Where the two upper doors of the robot close against a flat face under its head, dust gets in and ultraviolet light gets out. Please design the seal, 3,000 a year.

On the flat face sits a black sheet, 2 mm thick. From the middle of its lower edge, its lower corners are at ±63 mm, rounded to 22.5; its sides slope outward to ±84 at the top, 23.7 higher. The seal goes round the bottom and the sides; the top stays open, as the head covers it.

When shut, the doors' bevelled edges stop 7 mm in front of the flat face, all along the sheet's border. These edges are 4.5 mm wide and start about 1.5 mm outside the sheet. Position scatter is about 1 mm. The door drive can spare 5 N per door for this seal, and it opens and shuts dozens of times a day.

The gap is 7 mm and may vary by 1, so the seal needs thickness and softness. I make it 9.5 mm thick: the doors squeeze it by 2.5 mm, about a quarter, and at an 8 mm gap it still touches with 1.5 mm to spare.

The force decides the foam. A strip 7.5 mm wide keeps the doors' 4.5 mm edges on the foam, with about 1.5 mm to spare on either side, and each door presses on about 430 mm² of it. Semi-closed-cell EPDM, below 3 kPa at that squeeze, pushes back with about 1.3 N of the 5 allowed. Black EPDM also blocks the light.

The shape is a flat, open frame that follows the sheet's outline at the bottom and both sides and is cut off level at the top. Its inner edge lies against the sheet, which places it during bonding. It is cut in one piece from self-adhesive sheet on a steel-rule die, so the corners have no joints to leak.

The part in CadQuery (millimetres):

```python
"""Scoop seal. The shut leaves' bevels squeeze it by a quarter, which closes the upper cabin to dust and light.

The origin lies on the flat face, 22.3 below the middle of the black sheet's lower edge; y runs up the face, z out of it.
"""

import cadquery as cq

SCOOP, SCOOP_TOP, SCOOP_SEAL = ((63, 22.3, 22.5), (104, 69)), 46, (7.5, 9.5)  # the black insert; its foam border


def scoop(by, thickness):
    """A sheet of the black insert's outline, grown all round but at the top."""
    (x0, y0, r), (x1, y1) = SCOOP
    outline = cq.Workplane("XY").polyline([(x0, y0), (x1, y1), (-x1, y1), (-x0, y0)]).close()
    if by:
        outline = outline.offset2D(by, "intersection")
    sheet = outline.extrude(thickness).edges("|Z").edges("<Y").fillet(r + by)
    return sheet.intersect(cq.Workplane("XY").box(300, SCOOP_TOP, thickness, centered=(True, False, False)))


width, thickness = SCOOP_SEAL
result = scoop(width, thickness).cut(scoop(0, thickness))
```
